Inside an ROV's hull, one part must carry the electronics tray on its forward side and a fixed camera on its after side. The datum is the hull's axis.

It is screwed to the end of the dome's seat, which has four M3 threads on a 38.5 mm radius, at 45 degrees to the upright. The hull's bore is 89 mm. The tray's flange has two M3 nuts, 26 mm to each side and 9 below the axis; it is 66 mm wide and lies against the part from 3 to 18 mm below the axis, and its bend ends at 22. The camera stands on four pillars, 34 mm apart both ways, each with an M2 stud 3 mm long.

The camera's lead with its plug, which fits a 10 x 4.5 mm socket, must pass, and a 1.5 mm check cord is tied on above the middle. Until the module enters the hull, this part alone holds the 250 mm tray, at most 0.5 kg. The place is dry, but stray reflections reach the camera's dome. 100 a year.

All the connections lie in one plane, so a flat plate does the job. It is laser-cut from 5052 aluminium sheet and anodised black, so that it reflects little into the dome.

The thickness is 3 mm because the pillars' studs are 3 long: each M2 thread is then used over its full length. It is also stiff enough. The tray held out at one end bends it with 0.5 x 9.81 x 125 mm = 0.6 N m, about 8 MPa beside the main window.

The disc is 86 mm across and clears the bore by 1.5 mm all round. Four 3.4 mm holes take the seat's screws and two more the tray's.

A slot of 36 x 20 mm between the pillars passes the camera's lead with its plug on. The tray's flange covers its lowest 4 mm, which leaves a height of 16 mm for the plug. A second slot, 32 x 14, lies below it. The cord's 3 mm hole is 19 mm above the axis, with 4.5 mm of metal left under it.

CAD program (build123d, mm):

```python
"""Stern bulkhead, seen from astern: x runs to starboard, y up, and z aft along the hull's axis. The tray's side is z = 0."""

from math import cos, radians, sin
from build123d import *

SIDES = (-1, 1)  # port then starboard, or below then above
CLEAR = {2: 2.2, 2.5: 2.7, 3: 3.4, 5: 5.5}  # clearance holes
BULKHEAD_SCREW_R = 38.5
BULKHEAD_D = 86
BULKHEAD_T = 3
CORD_HOLE = 3
CORD_Z = 19
TRAY_SCREW = (26, -9)
CAMERA_HOLES = 34


def polar(radius, angle):
    return radius * cos(radians(angle)), radius * sin(radians(angle))


def both_ways(half):
    """Corners of one half, followed by their mirror images."""
    return half + [(-c[0], *c[1:]) for c in reversed(half)]


CAMERA_SCREWS = [(s * CAMERA_HOLES / 2, t * CAMERA_HOLES / 2) for t in SIDES for s in SIDES]
BULKHEAD_SCREWS = [polar(BULKHEAD_SCREW_R, 45 + 90 * k) for k in range(4)]
STERN_WINDOWS = [(0, 3, 36, 20), (0, -29, 32, 14)]  # x, height from the axis, length, width
windows = STERN_WINDOWS
holes = {CLEAR[3]: both_ways([TRAY_SCREW]), 2: CAMERA_SCREWS, CORD_HOLE: [(0, CORD_Z)]}

with BuildPart() as plate:
    with BuildSketch():
        Circle(BULKHEAD_D / 2)
        with Locations(BULKHEAD_SCREWS):
            Circle(CLEAR[3] / 2, mode=Mode.SUBTRACT)
        for x, z, length, width in windows:
            with Locations((x, z)):
                SlotOverall(length, width, mode=Mode.SUBTRACT)
        for d, places in holes.items():
            with Locations(places):
                Circle(d / 2, mode=Mode.SUBTRACT)
    extrude(amount=BULKHEAD_T)

result = plate.part
```
